Three fluid connections and the clamp force of an electrolyser stack meet in its rear end plate, which sees deionised water, wet oxygen and hydrogen at up to 3 bar. Measured from the centre and seen from the cells (x to the right, y up), ports lie at (−20.5, 44), (20.5, 44) and (20.5, −44): outside, each takes an elbow with a 6 mm long G1/8 stud and an O-ring under its 13 mm hexagon, and inside, an 11 × 2.5 mm O-ring seals against a flat metal plate held 0.8 mm off by an insulating sheet, 118 mm square with 16.5 mm holes at the ports. Insulating tubes of 10 mm diameter pass right through at (±46, ±46), (0, ±46) and (±46, 0), where 23 mm springs press with 1.8 kN each, against cells 72 mm square; two M4 screws enter the lower edge, at y = −59, from a shelf at x = ±34, and 1,000 plates are made a year.

Deionised water touches this plate past the studs at two of its ports, so it is stainless 316; aluminium would shed ions into the water. It is milled from 8 mm plate, 118 mm square to match the sheet.

Each port is tapped G1/8 right through, with a seat of 16.5 mm diameter and 1.2 mm depth on the inner face. With the 0.8 mm sheet that leaves 2.0 mm for a 2.5 mm cord, a squeeze of 20%. Behind the seat 6.8 mm of thread remains for the 6 mm stud.

The bolt holes are 10.4 mm all the way, so the tubes slide through and still guide the plate. If the pack pushed back only on a central 72 mm square, the section through two ports would carry 114 N m, about 125 MPa against a yield near 205. The lower edge has two M4 holes at mid-thickness with 8 mm of thread.

CAD program (FreeCAD, mm):

```python
"""Rear plate."""

import FreeCAD as App
import Part
from FreeCAD import Vector

PLATE, PLATE_R = 118, 13
PLATE_T, PLATE_CHAMFER = 8, 0.6
BOLT_PITCH = 46
SLEEVE_HOLE = 10.4
FIXING_XS, FIXING_D, FIXING_L, FIXING_CORE, FIXING_DEPTH = (-34, 34), 4, 8, 3.3, 11  # M4, for screws through slots in the shelf
PORT_X, PORT_Y = 20.5, 44
OXYGEN, HYDROGEN = (-PORT_X, PORT_Y), (PORT_X, PORT_Y)
WATER = (PORT_X, -PORT_Y)  # diagonally across from the oxygen outlet
PORTS = [OXYGEN, HYDROGEN, WATER]
PORT_D = 9.73
ORING_SEAT = 16.5
ORING_SEAT_DEPTH = 1.2
BOLTS = [(i * BOLT_PITCH, j * BOLT_PITCH) for i, j in ((-1, 1), (0, 1), (1, 1), (1, 0), (1, -1), (0, -1), (-1, -1), (-1, 0))]


def end_plate(hole):
    plate = Part.makeBox(PLATE, PLATE, PLATE_T, Vector(-PLATE / 2, -PLATE / 2, 0))
    plate = plate.makeFillet(PLATE_R, [e for e in plate.Edges if e.BoundBox.ZLength > PLATE_T / 2])
    plate = plate.makeChamfer(PLATE_CHAMFER, [e for e in plate.Edges if e.BoundBox.ZLength < PLATE_T / 2])
    for x, y in BOLTS:
        plate = plate.cut(Part.makeCylinder(hole / 2, PLATE_T + 2, Vector(x, y, -1)))
    for x in FIXING_XS:
        mouth = Vector(x, -PLATE / 2, PLATE_T / 2)
        plate = plate.cut(Part.makeCylinder(FIXING_CORE / 2, FIXING_DEPTH, mouth, Vector(0, 1, 0)))
        plate = plate.cut(Part.makeCylinder(FIXING_D / 2, FIXING_L, mouth, Vector(0, 1, 0)))
    return plate


plate = end_plate(SLEEVE_HOLE)
for x, y in PORTS:  # tapped through, ISO 228 G1/8, with an O-ring seat inside
    plate = plate.cut(Part.makeCylinder(PORT_D / 2, PLATE_T + 2, Vector(x, y, -1)))
    plate = plate.cut(Part.makeCylinder(ORING_SEAT / 2, ORING_SEAT_DEPTH + 1, Vector(x, y, PLATE_T - ORING_SEAT_DEPTH)))

result = plate
Part.show(result)
```
